Inside each boot of a rolling toy robot, the motor lies square to the gear pins. Your wheel turns the drive through that corner and passes it on. Two a robot: 100,000 a year.

Take the wheel's axis as z, with z = 0 at the motor's axis. The motor pinion is PA6, with 9 teeth of module 0.5 shifted by +0.4, 5.7 mm across the tips, and lies between 3.8 and 8.3 mm from your axis. This stage reduces by 2.67.

The next gear has 24 teeth of module 0.5, shifted by −0.4. Its axis is 8.25 mm away, and it fills z = −1.5 to +0.5 with a tip radius of 6.3 mm. You turn on a fixed 2 mm steel pin, between end stops at z = −4.42 and +2.02. Fins of the case limit the radius to 7.5 mm, and the next gear's fixed 2 mm pin, which runs on past your wheel, limits it to 7.25 mm.

The motor runs at 8,300 rpm under load and stalls at 3.7 mN m. The case is greased.

Reducing 9 teeth by 2.67 takes 24 crown teeth. The pinion's pitch of 1.57 mm then matches at a radius of 24 × 1.57 / 2π = 6.0 mm, so the teeth run from 5.6 to 6.7 mm. Their roots widen outward, as the pitch does. They stand on a disc 13.6 mm across and 1.25 mm thick, inside the fins and 0.45 mm clear of the next gear's pin, and end 0.5 mm below the next gear.

The 8.25 mm centre distance leaves 9 teeth for the second mesh. That pinion is moulded on the same hub and is 3.9 mm long, so it covers the next gear's full width.

At stall the crown teeth see 3.7 / 2.25 = 1.6 N and the pinion 4.4 N. Over 2 mm of face that is about 15 MPa, with a form factor of 0.3.

Acetal slides well on steel and on the PA6 pinion, so the 2.1 mm bore runs on the pin without a bush. Both sets of teeth face one way and draw from one side of a plain injection mould. End play is 0.12 mm a side.

The model, in build123d:

```python
"""Crown wheel."""

from math import acos, cos, degrees, pi, radians, sin, tan
from build123d import *

def slope(angle):
    return tan(radians(angle))


def polar(radius, angle, centre=(0, 0)):
    return centre[0] + radius * cos(radians(angle)), centre[1] + radius * sin(radians(angle))


DRAFT = 0.7
SIDES = (1, -1)
MODULE, SHIFT, BACKLASH = 0.5, 0.4, 0.05
PINION_TEETH = 9
WHEEL_TEETH = 24
GEAR_T = 2
PINION_T = 3.9
GEAR_GAP = 0.5
GEAR_BORE = 2.1
CROWN_BACK, CROWN_ROOT, CROWN_TIP, CROWN_R0, CROWN_R1 = -4.3, -3.05, -2, 5.6, 6.8
CROWN_TOOTH = ((0.44, 0.8), (0.34, 1.56))  # width at tip and root, inside and outside
GEAR_LEVELS = [CROWN_TIP + 0.5 + k * (GEAR_T + GEAR_GAP) for k in range(3)]  # undersides of the next gear and of the two after it


def outline(points, z=0, r=0, smooth=False, halved=False):
    """A closed wire through the points: a polygon, with corners of radius r, or one smooth curve, whole or in two halves."""
    points = [Vector(x, y, z) for x, y in points]
    if smooth:
        curve = Edge.make_spline(points, periodic=True)
        return Wire([curve.trim(0, 0.5), curve.trim(0.5, 1)] if halved else [curve])
    wire = Wire.make_polygon(points)
    return Face(wire).fillet_2d(r, Face(wire).vertices()).outer_wire() if r else wire


def post(d, z0, z1, at=(0, 0), draft=DRAFT):
    """A round post or hole, d across at z0, growing by its draft toward z1."""
    high, foot = abs(z1 - z0), Plane((*at, z0), x_dir=(0, 1, 0), z_dir=(0, 0, z1 - z0))
    return Solid.make_cone(d / 2, d / 2 + high * slope(draft), high, foot) if draft else Solid.make_cylinder(d / 2, high, foot)


def gear(teeth, shift):
    """Involute spur teeth of 20 degrees; the first tooth points along x."""
    pitch = MODULE * teeth / 2
    base, root, tip = pitch * cos(radians(20)), pitch + MODULE * (shift - 1.25), pitch + MODULE * (shift + (0.8 if shift > 0 else 1))
    involute = lambda r: tan(acos(min(base / r, 1))) - acos(min(base / r, 1))
    half = lambda r: degrees((MODULE * (pi / 2 + 2 * shift * slope(20)) - BACKLASH) / (2 * pitch) + involute(pitch) - involute(r))
    start, edges = max(base, root), []
    for k in range(teeth):
        at = lambda r, side, k=k: polar(r, 360 * k / teeth + side * half(r))
        flanks = [Edge.make_three_point_arc(*(at(r, side) for r in (start, (start + tip) / 2, tip))) for side in SIDES]
        edges += [*flanks, Edge.make_line(at(tip, -1), at(tip, 1)), Edge.make_line(at(root, 1), at(root, -1, k + 1))]
        edges += [Edge.make_line(at(root, side), at(start, side)) for side in SIDES if start > root]
    return Face(Wire(edges))


def teeth_at(teeth, z):
    return Pos(0, 0, z) * gear(teeth, SHIFT if teeth == PINION_TEETH else -SHIFT)


def flank(radius, widths):
    tip, root = widths
    return Plane.YZ.offset(radius) * outline([(-root / 2, CROWN_ROOT), (root / 2, CROWN_ROOT), (tip / 2, CROWN_TIP), (-tip / 2, CROWN_TIP)])

tooth = Solid.make_loft([flank(CROWN_R0, CROWN_TOOTH[0]), flank(CROWN_R1 - 0.1, CROWN_TOOTH[1])], ruled=True)
with BuildPart() as crown:
    add([post(2 * CROWN_R1, CROWN_BACK, CROWN_ROOT, draft=0), post(6, CROWN_ROOT, GEAR_LEVELS[0] - GEAR_GAP, draft=0)])
    with PolarLocations(0, WHEEL_TEETH, 180 / WHEEL_TEETH):
        add(tooth)
    extrude(teeth_at(PINION_TEETH, GEAR_LEVELS[0] - GEAR_GAP), PINION_T, dir=(0, 0, 1))
    Hole(GEAR_BORE / 2)

result = crown.part
```
